- Turning end of a robot-arm joint: it carries the next link and passes the torque to it.
- Datum: joint axis, with z = 0 where the link sits.
- Shaft flange: 42 mm across, its top at z = -3.5, with four M4 threads on a 31 mm circle at 45 degrees. Two 5 mm pins stand at (0, ±16), and an 18 mm spigot rises to z = 0.
- Link: 40 mm wide, at least 13 mm high, lying along x. It is held by 2.9 mm tapping screws at (±34.5, ±13.5), which go up to 10 mm deep.
- Fixed housing: 80 mm drum of two half shells. Its front face has 1 degree of draft: it lies at z = -16.5 at the two crowns and rises to z = -15.8 along the seam across the middle. The disc should continue its outline and not rub.
- Torque: 13.7 N m peak, both ways.
- Four per arm, 600 a year; white, dry rooms.

Six hundred a year pay for a mould. The part must stay stiff under torque and hold tapping screws, which points to PA6 with 30% glass.

The two pins bring in the torque: 13.7 / (2 x 0.016) = 428 N each. On the 3.5 mm top that is 428 / (5 x 3.5) = 24 MPa, which this material carries.

Screws alone would have to hold the link against turning. Instead two cheeks, 3 mm thick and 11 mm high, stand 40.3 mm apart and take the torque along its sides, with four gussets behind them.

The disc is 80 mm across and 15 mm thick, which leaves a running gap to the housing of 1.5 mm at its crowns and 0.8 mm over its seam. A solid disc of that thickness would sink and warp, so it is hollow from below: rim 2.5 mm, ten radial ribs of 2 mm, a ring round the flange and bosses for the link's screws. Ribs and rim have 0.6 degrees of draft. The M4 heads are countersunk, so the link lies flat.

CAD program (CadQuery, mm):

```python
"""Disc. Its underside lies on z = 0 here, so the link sits at z = 15."""

from math import cos, radians, sin, tan
import cadquery as cq

DRUM_R = 40
RIB_DRAFT = 0.6
CLOCK_PIN_D = 5
FLANGE_D = 42
FLANGE_PCD = 31
SPIGOT_D = 18
FLANGE_PIN_R = 16
DISC_T = 15
DISC_TOP, DISC_RIM, DISC_RIB, DISC_BOSS_D, DISC_PILOT = 3.5, 2.5, 2, 6, 11.5
CHEEK_T, CHEEK_H, CHEEK_PLAY, GUSSET_X, GUSSET_T, GUSSET_Y = 3, 11, 0.15, 16, 3, 34
TUBE_W = 40
LINK_HOLE_X, LINK_HOLE_Y = 34.5, 13.5
CLEAR = {3: 3.4, 4: 4.5, 5: 5.5}
PILOT_D = 2.3  # for 2.9 tapping screws
SINK_D = {3: 6.8, 4: 9}


def four(x, y):
    return [(x, y), (-x, y), (-x, -y), (x, -y)]


def polar(r, angle):
    return (r * cos(radians(angle)), r * sin(radians(angle)))


LINK_HOLES = four(LINK_HOLE_X, LINK_HOLE_Y)
FLANGE_HOLES = [polar(FLANGE_PCD / 2, 45 + 90 * k) for k in range(4)]
FLANGE_PINS = [(0, FLANGE_PIN_R), (0, -FLANGE_PIN_R)]


def cone(bottom_r, top_r, height, z=0):
    """An upright cone about Z that stands at height z."""
    return cq.Solid.makeCone(bottom_r, top_r, height, cq.Vector(0, 0, z), cq.Vector(0, 0, 1))


def at_link_holes(solid):
    return cq.Workplane("XY").pushPoints(LINK_HOLES).eachpoint(lambda loc: solid.moved(loc), True)


def disc_outside():
    """What the cavity forms: the disc, the cheeks that take the link's torque, and their gussets."""
    cheek = TUBE_W / 2 + CHEEK_PLAY
    top = cq.Workplane("XY", origin=(0, 0, DISC_T))
    cheeks = (
        cq.Workplane("XY", origin=(0, 0, DISC_T))
        .pushPoints([(0, cheek + CHEEK_T / 2), (0, -cheek - CHEEK_T / 2)])
        .rect(2 * DRUM_R, CHEEK_T)
        .extrude(CHEEK_H, taper=RIB_DRAFT)
    )
    slope = (
        cq.Workplane("YZ")
        .polyline([
            (GUSSET_Y, DISC_T),
            (cheek + CHEEK_T - 0.5, DISC_T + CHEEK_H - 0.5),
            (0.5 - cheek - CHEEK_T, DISC_T + CHEEK_H - 0.5),
            (-GUSSET_Y, DISC_T),
        ])
        .close()
        .extrude(DRUM_R, both=True)
    )
    gussets = (
        cq.Workplane("XY", origin=(0, 0, DISC_T))
        .pushPoints(four(GUSSET_X, GUSSET_Y))
        .rect(GUSSET_T, 2 * (GUSSET_Y - cheek - CHEEK_T / 2))
        .extrude(CHEEK_H, taper=RIB_DRAFT)
        .intersect(slope)
    )
    drum = cone(DRUM_R, DRUM_R - 2 * DISC_T * tan(radians(RIB_DRAFT)), 2 * DISC_T)
    pilot_r = PILOT_D / 2 + 0.07
    pilot = cone(pilot_r - DISC_PILOT * tan(radians(RIB_DRAFT)), pilot_r, DISC_PILOT, DISC_T - DISC_PILOT)
    return (
        cq.Workplane("XY")
        .circle(DRUM_R + 1)
        .extrude(DISC_T)
        .union(cheeks)
        .union(gussets)
        .intersect(cq.Workplane(obj=drum))
        .cut(at_link_holes(pilot))
        .copyWorkplane(top)
        .pushPoints(FLANGE_HOLES)
        .cskHole(CLEAR[4], SINK_D[4], 90, depth=DISC_TOP)
        .pushPoints([(0, 0)])
        .hole(SPIGOT_D, DISC_TOP)
        .pushPoints(FLANGE_PINS)
        .hole(CLOCK_PIN_D, DISC_TOP)
    )


def disc_room():
    """What the core forms: the hollow under the disc, between rim, ribs, bosses and the ring round the flange"""
    ceiling, ring = DISC_T - DISC_TOP, FLANGE_D / 2 + 0.5
    flare = ceiling * tan(radians(RIB_DRAFT))
    boss = cone(DISC_BOSS_D / 2 - flare, DISC_BOSS_D / 2, ceiling)

    foot = DISC_RIB / 2 - (ceiling - 1) * tan(radians(RIB_DRAFT))
    rib = (
        cq.Workplane("YZ")
        .polyline([(-foot, 1), (foot, 1), (DISC_RIB / 2, ceiling), (-DISC_RIB / 2, ceiling)])
        .close()
        .extrude(DRUM_R, both=True)
    )
    walls = cq.Workplane(obj=cone(ring + DISC_RIB - flare, ring + DISC_RIB, ceiling - 1, 1))
    for angle in (0, 36, 72, 108, 144):
        walls = walls.union(rib.rotate((0, 0, 0), (0, 0, 1), angle))
    walls = walls.cut(cq.Workplane(obj=cone(ring + flare, ring, ceiling)))

    return (
        cq.Workplane(obj=cone(DRUM_R - DISC_RIM, DRUM_R - DISC_RIM - flare, ceiling))
        .cut(at_link_holes(boss))
        .cut(walls)
    )


result = disc_outside().cut(disc_room())
```
